This jar catches liquid that is carried over in the vacuum line of a blood analyzer, before it reaches the compressor, and staff must see the level from outside. It stands on an M4 stud that rises 8 mm from the floor, and is closed by a plug cap 41.8 mm in diameter that reaches 12 mm in, with an O-ring 43.2 mm across 7 mm below the rim; a float switch under the cap reaches 39 mm below the rim and must trip at about 25 ml. It is taken out by hand through a window 74 mm wide and 94 mm high that begins 11 mm above the floor, it sees up to 1 bar from outside, and 400 are made a year.

A visible level asks for a clear material, and 400 a year don't justify a mould. The jar is turned and bored from acrylic rod.

The bore is 42 mm, which squeezes the O-ring by 0.6 mm all round. A chamfer 2 mm deep opens the mouth to 43.5 mm, so the ring enters without being cut. With 50 mm outside, the wall is 4 mm thick, and full vacuum stresses it by only 0.1 x 25 / 4 = 0.6 MPa.

The jar is 66 mm high and its floor 14 mm thick. The floor takes a blind M4 thread 10.5 mm deep, so the stud never bottoms and nothing can leak through. Above it, 25 ml stand 18 mm high, which is 34 mm below the rim and so within the float's reach.

In the window 12 mm remain on each side for the fingers. Acrylic crazes in alcohol, so the jar must be washed with a mild cleaner.

CAD program (build123d, mm):

```python
"""Trap chamber."""

from build123d import *

def outline(points, plane=Plane.XY):
    """A sketch through corners (u, v) or (u, v, radius)."""
    with BuildSketch(plane) as sketch:
        Polygon(*[p[:2] for p in points], align=None)
        for p in points:
            if len(p) > 2 and p[2]:
                fillet(sketch.vertices().sort_by_distance((p[0], p[1], 0))[0], p[2])
    return sketch.sketch


def turned(points, mode=Mode.ADD):
    """Revolves corners (diameter, z) about the z axis."""
    revolve(outline([(p[0] / 2, *p[1:]) for p in points], Plane.XZ), Axis.Z, mode=mode)


TRAP_D = 50
TRAP_BORE = 42
TRAP_HIGH = 66
TRAP_FLOOR = 14
TRAP_THREAD = 10.5

with BuildPart() as jar:
    turned([(4, 0), (TRAP_D - 1, 0), (TRAP_D, 0.5), (TRAP_D, TRAP_HIGH), (TRAP_BORE + 1.5, TRAP_HIGH), (TRAP_BORE, TRAP_HIGH - 2), (TRAP_BORE, TRAP_FLOOR), (0, TRAP_FLOOR), (0, TRAP_THREAD), (4, TRAP_THREAD)])

result = jar.part
```
